The piston of a hand-cranked meat press: it pushes meat down a canister, carries the seal and lets trapped air out.

Datum: centre of the face toward the meat, heights measured away from the meat.

- Canister: 140 mm bore. At the end of travel its floor is 2 mm below the face, with a 5 mm radius in the corner.
- Rack end: 21.8 mm in diameter, at height 32, with an M12 stud standing out 15 mm. A 36 mm collar round the rack stops the upward travel.
- Seal: a ring 7 mm high and 131 mm inside.
- Air valve, 40 mm in front of centre: cap 19 mm in diameter and 3 mm thick, flush when shut; 8 mm stem; spring 11.5 mm outside, backed at height 12; a 15 mm washer that stops on this part at height 22. It lifts 2 mm, and air must pass under the washer.
- Pressure: 1.5 bar at work, about 6.4 bar at worst.
- Unscrewed and hand-washed daily. 3,000 a year.

A light disc with pockets and a hub is a casting: A356 from a metal die, with face, rim and hub turned afterwards. The face is 6 mm thick. Six 4 mm ribs carry its load to the 30 mm hub, and the pockets between them open upward with draft.

The rim is 138.6 mm in diameter, 0.7 mm clear of the bore, so only the seal rubs. Its groove is 8 mm wide, 1 mm more than the ring, and 131 mm at the bottom. The edge at the meat has a 6 mm chamfer, since a square edge would hit the radius in the canister's corner before the face is 2 mm from the floor.

For the valve, a 23 mm recess 3 mm deep takes the cap flush. Above it a 13 mm pocket holds the spring, and a 9 mm hole passes the stem. A slot 3 mm deep across the boss lets air out under the washer. The stud's hole is tapped 6 mm past its end.

The part in FreeCAD (millimetres):

```python
"""Plunger."""

import math

import FreeCAD as App
import Part
from FreeCAD import Vector

CAST_DRAFT, CAST_R = 2, 1.5
STOCK = 1.5  # left on cast faces that are machined
PLUNGER_D, PLUNGER_H, FACE_T, RIM_T, LIP = 138.6, 22, 6, 8, 6
RIBS, RIB_T, PLUNGER_HUB, HUB_H = 6, 4, 30, 32
STUD_D = 12
STUD_OUT = 15
TAP_LEAD = 6
GROOVE_D, GROOVE_Z, GROOVE_W = 131, 8, 8
VALVE_Y, VALVE_BOSS, VALVE_HOLE, VALVE_POCKET, VALVE_SEAT, VENT = -40, 22, 9, 13, 12, 3
CAP_T = 3
CAP_RECESS = 23

ORIGIN, Z_AXIS = Vector(0, 0, 0), Vector(0, 0, 1)


def turned(points):
    """A solid of revolution about z from its (radius, z) outline."""
    outline = [Vector(r, 0, z) for r, z in points]
    return Part.Face(Part.makePolygon(outline + outline[:1])).revolve(ORIGIN, Z_AXIS, 360)


def polar(radius, angle, z=0):
    """A point from its radius, angle in degrees and height."""
    a = math.radians(angle)
    return Vector(radius * math.cos(a), radius * math.sin(a), z)


def edges_at(shape, z):
    """The edges of a shape that lie at height z."""
    return [e for e in shape.Edges if all(abs(v.Z - z) < 1e-4 for v in e.Vertexes)]


def plunger_bay():
    """The drafted space between the rib on the x axis and the next one."""
    pitch = 360 / RIBS
    inset = (PLUNGER_H - FACE_T) * math.tan(math.radians(CAST_DRAFT))
    corner_r = 2 * CAST_R
    outer_r = PLUNGER_D / 2 - RIM_T
    inner_r = PLUNGER_HUB / 2 + 0.5

    # the corner rounds keep their centres from mouth to floor
    offset = RIB_T / 2 + corner_r
    a_in = math.degrees(math.asin(offset / (inner_r + corner_r)))
    a_out = math.degrees(math.asin(offset / (outer_r - corner_r)))
    in_1 = polar(inner_r + corner_r, a_in)
    out_1 = polar(outer_r - corner_r, a_out)
    out_2 = polar(outer_r - corner_r, pitch - a_out)
    in_2 = polar(inner_r + corner_r, pitch - a_in)

    def round_wall(centre, top_r, bottom_r, start, end):
        line = Part.LineSegment(
            centre + polar(top_r, start, PLUNGER_H), centre + polar(bottom_r, start, FACE_T)
        ).toShape()
        return line.revolve(centre, Z_AXIS, end - start)

    def corner(centre, start, end):
        return round_wall(centre, corner_r, corner_r - inset, start, end)

    def rib_wall(c1, c2, angle):
        top = polar(corner_r, angle, PLUNGER_H)
        bottom = polar(corner_r - inset, angle, FACE_T)
        return Part.Face(Part.makePolygon([c1 + top, c2 + top, c2 + bottom, c1 + bottom, c1 + top]))

    # in order round the bay
    walls = [
        corner(in_1, 180 + a_in, 270),
        rib_wall(in_1, out_1, 270),
        corner(out_1, 270, 360 + a_out),
        round_wall(ORIGIN, outer_r, outer_r - inset, a_out, pitch - a_out),
        corner(out_2, pitch - a_out, pitch + 90),
        rib_wall(out_2, in_2, pitch + 90),
        corner(in_2, pitch + 90, pitch + 180 - a_in),
        round_wall(ORIGIN, inner_r, inner_r + inset, a_in, pitch - a_in),
    ]
    ends = [
        Part.Face(Part.Wire([e for wall in walls for e in edges_at(wall, z)]))
        for z in (FACE_T, PLUNGER_H)
    ]
    return Part.makeSolid(Part.makeShell(walls + ends))


def plunger_casting():
    """A ribbed dish, parted at its face, with stock on face, rim and hub."""
    valve_boss = Part.makeCone(
        VALVE_BOSS / 2 + 0.6, VALVE_BOSS / 2, PLUNGER_H - FACE_T + 1, Vector(0, VALVE_Y, FACE_T - 1)
    )
    bay = plunger_bay()
    bays = []
    for i in range(RIBS):
        space = bay.rotated(ORIGIN, Z_AXIS, i * 360 / RIBS).cut(valve_boss)
        bays.append(space.makeFillet(CAST_R, edges_at(space, FACE_T)))
    hub = Part.makeCone(
        PLUNGER_HUB / 2 + 0.3, PLUNGER_HUB / 2, HUB_H - PLUNGER_H + STOCK, Vector(0, 0, PLUNGER_H)
    )
    vent_top = (VENT + 1) / 2
    vent_bottom = vent_top - VENT / math.tan(math.radians(84))
    vent_y = VALVE_Y - VALVE_BOSS / 2 - 1
    vent = Part.Face(Part.makePolygon([
        Vector(-vent_top, vent_y, PLUNGER_H),
        Vector(-vent_bottom, vent_y, PLUNGER_H - VENT),
        Vector(vent_bottom, vent_y, PLUNGER_H - VENT),
        Vector(vent_top, vent_y, PLUNGER_H),
        Vector(-vent_top, vent_y, PLUNGER_H),
    ])).extrude(Vector(0, VALVE_BOSS + 2, 0))
    vent = vent.makeFillet(
        CAST_R, [e for e in edges_at(vent, PLUNGER_H - VENT) if e.Length > VALVE_BOSS]
    )
    blank_r = PLUNGER_D / 2 + STOCK + 0.5
    blank_h = PLUNGER_H + STOCK
    blank = Part.makeCone(
        blank_r, blank_r - blank_h * math.tan(math.radians(CAST_DRAFT)), blank_h, Vector(0, 0, -STOCK)
    )
    return blank.cut(bays).fuse(hub).cut(vent)


PLUNGER_RIM = [(PLUNGER_D / 2 - LIP, 0), (PLUNGER_D / 2, LIP), (PLUNGER_D / 2, GROOVE_Z), (GROOVE_D / 2, GROOVE_Z),
               (GROOVE_D / 2, GROOVE_Z + GROOVE_W), (PLUNGER_D / 2, GROOVE_Z + GROOVE_W), (PLUNGER_D / 2, HUB_H)]

stud_hole = Part.makeCylinder(STUD_D / 2, STUD_OUT + TAP_LEAD, Vector(0, 0, HUB_H - STUD_OUT - TAP_LEAD))

valve_face = Vector(0, VALVE_Y, 0)
valve_bore = Part.makeCylinder(VALVE_HOLE / 2, PLUNGER_H, valve_face).multiFuse([
    Part.makeCylinder(VALVE_POCKET / 2, VALVE_SEAT, valve_face),
    Part.makeCylinder(CAP_RECESS / 2, CAP_T, valve_face),
]).removeSplitter()

plunger = (
    plunger_casting()
    .common(turned([(0, 0), *PLUNGER_RIM, (0, HUB_H)]))
    .cut(stud_hole)
    .cut(valve_bore)
    .removeSplitter()
)

result = plunger
Part.show(result)
```
